Top cover of a small quadcopter's body. Datum: aircraft centre, y forward, z up from the floor.

- Sits on the frame's rim at z = 26.8, 32.1 wide, y = -29.8 to 38, nose swept back 6.5 at the sides. The frame's flanks rise to z = 28.3 between y = -14.5 and 9.6, outside x = ±14.9.
- Each flank has a window with its upper edge at z = 24, around y = 0, usable for holding.
- A battery strap crosses at y = -23 to -18, top at z = 27.45; its rear tongue must stay free to lift.
- Battery top is at z = 25.9 and the front camera's top at z = 24.75, y = 32. Neither may rise.
- Carries a cell and a circuit board on tape 22 wide, y = -10.5 to 25. A charging plug there pushes and pulls with 20 N along y.
- Propellers sweep above; stay below z = 33.
- Removable, indoor use, 20,000 a year.

A light lid that must pass 20 N into the frame needs ribs more than thick walls. I mould it in PC-ABS, about 1 mm thick, parted at its rim. The top is flat at z = 30.5 to take the tape, with a bevel down each side.

Two hooks, 5 mm wide, reach down to the flank windows. Each barb stops 0.2 mm below the window's edge, so the scatter of two mouldings cannot keep it from catching. Notches in the canopy's flanks clear the frame's raised sides and let the mould reach the barbs without slides.

Pushing the plug drives the canopy rearward. Four 1 mm ribs then meet the strap's front face: 20 N over about 4 x 1.2 mm² is 4 MPa. Two ribs at the nose take the pull.

Posts end 0.3 mm above battery and camera and stop them lifting. Two more locate the nose, and a notch at the rear frees the strap's tongue.

The model, in CadQuery:

```python
"""Canopy."""

import math
import cadquery as cq

DRAFT = 1
LATCH_PLAY = 0.2  # between each barb's top and the window's edge above it: the scatter of two mouldings
SIDES = (1, -1)
RIM = 26.8
HALF_W = 16.2
NOSE = 38
TUNNEL_TOP = 26.2
STRAP_Y = (-23, -18)
BULKHEAD_Y, BULKHEAD_T = 29.8, 1
WAIST_Y = 9.6
WAIST_TAIL = -14.5
SIDE_WINDOW_TOP = 24
CANOPY_TOP = 30.5
CANOPY_RIM = (RIM, 16.05, -29.2, NOSE, 6.5, 5, 1.2, 0.1)
CANOPY = [(RIM + 0.8, 16, -29.1, NOSE - 0.1, 6.5, 5, 1.2, 0.1), (28.95, 15.3, -25, 35.2, 5.3, 5, 1.2, 0.1), (CANOPY_TOP, 11.2, -15, 26, 2.6, 3.6, 1.2, 0.1)]
CANOPY_ROOM = [(RIM - 0.1, 15.1, -28.1, 37, 6.4, 4.2, 0.6, 0.1), (27.95, 14.5, -24.2, 34.4, 5.1, 4.3, 0.6, 0.1), (CANOPY_TOP - 1.1, 11, -14.9, 25.8, 2.6, 3.4, 0.6, 0.1)]
FLANK_AT, FLANK_SLOPE, FLANK_T = (16, 27.5), 35, 1  # a flat bevel along each side, which meets the top in a crease
CANOPY_NOTCH = [(-7, -22.8), (-9.2, -31), (9.2, -31), (7, -22.8)]
HOOK_X, HOOK_T, HOOK_W, HOOK_BARB = 14.8, 0.9, 5, 0.6
THRUST_RIB, THRUST_RIB_X = (1, 6), (6, 9.5)
NOSE_RIB = [(31, 25.6), (35.5, 25.6), (35.7, RIM), (36.2, RIM), (36.2, 27.3), (30.9, 29.4)]  # y and height
EYE_Z = 20.5
CAMERA = (8.5, 2.4)


def lean(height, angle=DRAFT):
    return height * math.tan(math.radians(angle))


def contour(z, half, tail, nose, sweep, nose_corner, tail_corner, hollow):
    """The body's outline in plan at one height."""
    wire = (
        cq.Workplane("XY", origin=(0, 0, z))
        .moveTo(half, tail)
        .lineTo(half, nose - sweep)
        .threePointArc((0, nose), (-half, nose - sweep))
        .lineTo(-half, tail)
        .threePointArc((0, tail + hollow), (half, tail))
        .close()
        .val()
    )
    plan = cq.Face.makeFromWires(wire)
    plan = plan.fillet2D(nose_corner, sorted(plan.Vertices(), key=lambda v: v.Y)[-2:])
    plan = plan.fillet2D(tail_corner, sorted(plan.Vertices(), key=lambda v: v.Y)[:2])
    return plan.outerWire()


def shell_body(contours, ruled=True):
    return cq.Workplane(obj=cq.Solid.makeLoft([contour(*c) for c in contours], ruled))


def between_flanks(depth=0.0):
    """What lies that deep under the canopy's two bevels."""
    x, z = FLANK_AT[0], FLANK_AT[1] - depth / math.cos(math.radians(FLANK_SLOPE))
    right = [(x + 2, RIM - 5), (x + 2, z - lean(2, FLANK_SLOPE)), (x - 8, z + lean(8, FLANK_SLOPE))]
    return cq.Workplane("XZ").polyline(right + [(-u, v) for u, v in right[::-1]]).close().extrude(50, both=True)


def make_canopy():
    canopy = shell_body([CANOPY_RIM, CANOPY[0]]).union(shell_body(CANOPY, ruled=False))
    canopy = canopy.intersect(between_flanks())
    canopy = canopy.cut(shell_body(CANOPY_ROOM, ruled=False).intersect(between_flanks(FLANK_T)))

    notch = cq.Workplane("XY", origin=(0, 0, RIM - 1)).polyline(CANOPY_NOTCH).close().extrude(6).edges("|Z").fillet(1.2)
    canopy = canopy.cut(notch)

    # the flanks narrow between the frame's raised sides
    waist = [(HOOK_X, WAIST_TAIL + 0.6), (HOOK_X + 3, WAIST_TAIL - 3), (HOOK_X + 3, WAIST_Y + 3), (HOOK_X, WAIST_Y + 0.2)]
    for s in SIDES:
        canopy = canopy.cut(
            cq.Workplane("XY", origin=(0, 0, RIM - 1)).polyline([(s * x, y) for x, y in waist]).close().extrude(6)
        )

    catch = SIDE_WINDOW_TOP - LATCH_PLAY
    hook = [(HOOK_X, 28), (HOOK_X - HOOK_T - 0.06, 28.4), (HOOK_X - HOOK_T, catch - 1.6), (HOOK_X - 0.2, catch - 1.6), (HOOK_X + HOOK_BARB, catch - 0.3), (HOOK_X + HOOK_BARB, catch), (HOOK_X, catch)]
    for s in SIDES:
        canopy = canopy.union(
            cq.Workplane("XZ").polyline([(s * x, z) for x, z in hook]).close().extrude(HOOK_W / 2, both=True)
        )

    # ribs that bear against the strap when the charging plug is pushed in
    thrust_ribs = (
        cq.Workplane("XY", origin=(0, 0, TUNNEL_TOP))
        .pushPoints([(s * x, STRAP_Y[1] + THRUST_RIB[1] / 2) for s in SIDES for x in THRUST_RIB_X])
        .rect(*THRUST_RIB)
        .extrude(3.6, taper=-DRAFT)
    )
    canopy = canopy.union(thrust_ribs)

    # and ribs that bear against the nose when it is pulled out
    nose_ribs = (
        cq.Workplane("XY", origin=(0, 0, NOSE_RIB[0][1]))
        .pushPoints([(s * THRUST_RIB_X[0], 0) for s in SIDES])
        .rect(THRUST_RIB[0], 2 * NOSE)
        .extrude(4, taper=-DRAFT)
        .intersect(cq.Workplane("YZ").polyline(NOSE_RIB).close().extrude(HALF_W, both=True))
    )
    canopy = canopy.union(nose_ribs)

    # posts that keep the battery and the camera from lifting, and two more that locate the nose
    posts = [((s * 8, 14, TUNNEL_TOP), 3.6) for s in SIDES]
    posts += [((0, BULKHEAD_Y + BULKHEAD_T + 1.3, EYE_Z + CAMERA[0] / 2 + 0.3), 4.1)]
    posts += [((s * 14.2, 26, RIM - 1.5), 2.7) for s in SIDES]
    for foot, height in posts:
        canopy = canopy.union(cq.Workplane(obj=cq.Solid.makeCone(0.6, 0.7, height, pnt=cq.Vector(*foot))))
    return canopy


result = make_canopy()
```
